- Driven wheel of a balancing toy robot of 0.85 kg, load included, on two such wheels.
- Datum: the tyre's inner side face; distances go outward along the axle.
- Tyre: soft TPE, 12 mm wide, moulded bore of 53 mm, put on by stretching. A groove round the middle of its bore is 0.8 mm deep and 1.2 mm wide at the bottom, with sloping sides. The tyre must not walk off in turns.
- Axle: steel hexagon, 3.4 mm across flats, from 3 to 11.5 mm, with an M2 thread in its end.
- A fixed bearing boss, 10.8 mm across, reaches out to 2.6 mm.
- A trim ring is cemented into the open inner side of the rim, up to 6.5 mm deep.
- Torque: 0.08 N m, reversing all the time.
- The outer face is in full view.
- 200,000 a year.

Balancing reverses the torque constantly, so the hub must not work loose on the axle. Its hexagon socket is 8.5 mm deep and tapers to 3.36 mm at the bottom. A screw pulls the wheel on through a 2 mm floor, and its head sits in a 6.4 mm recess. It pulls the socket's last 1.9 mm tight onto the 3.4 mm hexagon; at the mouth there is 0.14 mm of play. A socket of 3.42 mm at the bottom would be tight nowhere: once the ABS floor creeps and the screw's grip slackens, the wheel could rock by 0.6 degrees each way.

The wheel is one ABS moulding: a domed outer face, 1.8 mm thick, with rim and hub behind it. Three ribs tie hub to rim; they start 8 mm in, clear of the trim ring. The hub begins 0.4 mm beyond the bearing boss.

The rim is 54 mm across, so the tyre is stretched by 1 mm, or 2%. A ridge fills the tyre's groove and keeps it in place. The mould parts on this ridge, and the rim is drafted both ways from there. Parting line and injection mark thus end up under the tyre.

Where rim and hub meet the dome the corners are rounded. Shallow grooves and three sunk fields decorate the face.

CAD program (CadQuery, mm):

```python
"""Wheel."""

import math
import cadquery as cq


def toward(start, length, angle):
    return start[0] + length * math.cos(math.radians(angle)), start[1] + length * math.sin(math.radians(angle))


DRAFT = 1
RIB_DRAFT = 0.6
PASSAGE = 2.2
ORIGIN = (0, 0)
AXLE_HEX = 3.4
HEX_TIGHT = 0.04  # at the socket's bottom, which the screw pulls onto the hexagon
AXLE_END = 48
TYRE_IN = 36.5
TYRE_WIDTH = 12
RIM_R, RIM_BORE_R, DOME, WHEEL_WALL = 27, 25.6, 4.8, 1.8
RIDGE_H, RIDGE_LAND = 0.8, 1.2  # round the middle of the rim, in a groove of the tyre
RIDGE_Z = ((TYRE_WIDTH - RIDGE_LAND) / 2, (TYRE_WIDTH + RIDGE_LAND) / 2)  # the wheel's mould parts at the second
HUB_START, WHEEL_SEAT = 39.5, 50
WHEEL_RING_R, WHEEL_ARC_R, WHEEL_NOTCH_R = 14.2, 21, 24.3


def turned(profile, angle=360):
    """A solid of revolution about Z from (radius, z) corners."""
    return cq.Workplane("XZ").polyline(profile).close().revolve(angle, (0, 0, 0), (0, 1, 0))


def post(d, z0, z1, draft=RIB_DRAFT):
    """A round boss or cored hole, d across at z0 and narrower at z1."""
    tip = d / 2 - abs(z1 - z0) * math.tan(math.radians(draft))
    return turned([(0, z0), (d / 2, z0), (tip, z1), (0, z1)])


def hexagon(flats, z0, z1, draft=0):
    """flats holds at z1; with draft it is wider at z0."""
    wide = flats + 2 * abs(z1 - z0) * math.tan(math.radians(draft))
    return (
        cq.Workplane("XY", origin=(0, 0, z0))
        .polygon(6, 2 * wide / math.sqrt(3))
        .workplane(offset=z1 - z0)
        .polygon(6, 2 * flats / math.sqrt(3))
        .loft(ruled=True)
    )


def dome(sink=0):
    radius = (RIM_R**2 + DOME**2) / (2 * DOME)
    return (
        cq.Workplane("XY")
        .sphere(radius - sink)
        .rotate((0, 0, 0), (0, 1, 0), 90)
        .translate((0, 0, TYRE_WIDTH + DOME - radius))
    )


def ridge(r):
    """On a seat of radius r: a drafted land between flanks of 45 degrees."""
    (z0, z1), crest, flank = RIDGE_Z, r + RIDGE_H, RIDGE_H + 0.5
    low = crest - RIDGE_LAND * math.tan(math.radians(DRAFT))
    return turned([(low - flank, z0 - flank), (low, z0), (crest, z1), (crest - flank, z1 + flank)])


def about_z(shape, angle):
    return shape.rotate((0, 0, 0), (0, 0, 1), angle)


hub, end, seat, top = HUB_START - TYRE_IN, AXLE_END - TYRE_IN, WHEEL_SEAT - TYRE_IN, TYRE_WIDTH + DOME
slope, rib_slope = math.tan(math.radians(DRAFT)), math.tan(math.radians(RIB_DRAFT))

# rim and dome, drafted both ways from the mould's parting
wheel = turned([
    (0, 0.5),
    (RIM_R - (RIDGE_Z[1] - 0.5) * slope, 0.5),
    (RIM_R, RIDGE_Z[1]),
    (RIM_R + (TYRE_WIDTH - RIDGE_Z[1]) * rib_slope, RIDGE_Z[1]),
    (RIM_R - DOME * rib_slope, top),
    (0, top),
]).intersect(dome())
wheel = wheel.union(ridge(RIM_R), clean=False)

room = post(2 * RIM_BORE_R, 0.5, top).intersect(dome(WHEEL_WALL)).cut(post(9.4, top - 1, hub))
room = (
    room.edges()
    .filter(lambda e: e.IsClosed() and e.Center().z > hub + 1)
    .fillet(WHEEL_WALL / 2)  # rim and hub run into the dome with a radius
)
wheel = wheel.cut(room, clean=False)

# ribs between hub and rim
rib_start, rib_end, rib_width, rib_z = 4, RIM_BORE_R + 0.3, 1.1, 8
narrowing = 2 * (top - rib_z) * rib_slope
rib = (
    cq.Workplane("XY", origin=((rib_start + rib_end) / 2, 0, rib_z))
    .rect(rib_end - rib_start - narrowing, rib_width - narrowing)
    .workplane(offset=top - rib_z)
    .rect(rib_end - rib_start, rib_width)
    .loft(ruled=True)
    .intersect(dome(1))
)
for a in (25, 145, 265):
    wheel = wheel.union(about_z(rib, a), clean=False)

# axle socket with its lead-in, screw passage and screw head
wheel = (
    wheel.cut(hexagon(AXLE_HEX - HEX_TIGHT, hub, end, draft=RIB_DRAFT), clean=False)
    .cut(post(AXLE_HEX + 1.4, hub, hub + (AXLE_HEX + 1.4) / 6, draft=45), clean=False)
    .cut(post(PASSAGE, end, top, draft=0), clean=False)
    .cut(post(6.4, top, seat), clean=False)
)

# grooves in the dome: a ring with three spokes, and three arcs
grooves = cq.Workplane("XY", origin=(0, 0, TYRE_WIDTH - 1))
spokes = (
    grooves.polarArray((WHEEL_RING_R + WHEEL_NOTCH_R) / 2 + 0.2, 0, 360, 3)
    .rect(WHEEL_NOTCH_R - WHEEL_RING_R, 1)
    .extrude(DOME + 2)
)
ring = (
    grooves.circle(WHEEL_RING_R + 0.5)
    .circle(WHEEL_RING_R - 0.5)
    .extrude(DOME + 2)
    .union(spokes)
    .cut(dome(0.5))
)
wheel = wheel.cut(about_z(ring, 25), clean=False)

inner, outer = WHEEL_ARC_R - 1, WHEEL_ARC_R + 1
arc = (
    grooves.moveTo(*toward(ORIGIN, inner, -22))
    .threePointArc((inner, 0), toward(ORIGIN, inner, 22))
    .threePointArc(toward(toward(ORIGIN, WHEEL_ARC_R, 22), 1, 112), toward(ORIGIN, outer, 22))
    .threePointArc((outer, 0), toward(ORIGIN, outer, -22))
    .threePointArc(toward(toward(ORIGIN, WHEEL_ARC_R, -22), 1, -112), toward(ORIGIN, inner, -22))
    .close()
    .extrude(DOME + 2)
    .cut(dome(0.5))
)
for a in (85, 205, 325):
    wheel = wheel.cut(about_z(arc, a), clean=False)

# notches at the rim
notch = turned(
    [(WHEEL_NOTCH_R, TYRE_WIDTH), (RIM_R + 1, TYRE_WIDTH), (RIM_R + 1, top), (WHEEL_NOTCH_R, top)], 34
).cut(dome(0.8))
for a in (25, 145, 265):
    wheel = wheel.cut(about_z(notch, a - 17), clean=False)

result = wheel
```
